Seven leads and air tubes pass through a plastic sleeve into a robot's forearm. Behind this point they wind and unwind as the forearm rolls ±190°; in front of it they must lie still.

- Sleeve bore: Ø33, with a step down to Ø30 at the rear for the part to rest on. At least 30 mm of the bore's length is free.
- Bundle: about 14 mm across, made of leads and tubes 4 to 5.5 mm thick, with their plugs or ends already fitted. A greased braid holds them together.
- The part must grip the bundle without cutting it, and stay in the bore by itself.
- Grease from the braid reaches it.
- Needed: 400 a year.

Nitrile rubber grips without cutting and stands grease. A flat ring needs no mould at 400 a year, so it is cut from 8 mm sheet by water jet; a laser would char the edges that must grip.

The outside is Ø33.8 for the Ø33 bore, and the hole is Ø14 for the bundle. A slit 1 mm wide runs from the hole to the rim, so the ring opens and goes over the leads from the side, past their plugs.

Pushed into the bore, the rim loses π × 0.8 = 2.5 mm of its length. Closing the slit takes up 1 mm, and the rest squeezes the rubber onto the braid, with the leads in it, and against the sleeve. That holds both without glue. The step in the sleeve stops the ring from creeping to the rear. How well it grips over years of rolling, with grease on the braid, is still to be tested.

The part in CadQuery (millimetres):

```python
"""Harness bush."""

import cadquery as cq

SLEEVE_BORE = 33
BUSH_T = 8
BUSH_HOLE = 14


def harness_bush_flat():
    """Larger than its bore, and slit to go over the harness."""
    return (
        cq.Sketch()
        .circle(SLEEVE_BORE / 2 + 0.4)
        .circle(BUSH_HOLE / 2, mode="s")
        .push([(SLEEVE_BORE / 2, 0)])
        .rect(SLEEVE_BORE, 1, mode="s")
        .reset()
    )


flat = harness_bush_flat()
thickness = BUSH_T

result = cq.Workplane("XY").placeSketch(flat).extrude(thickness)
```
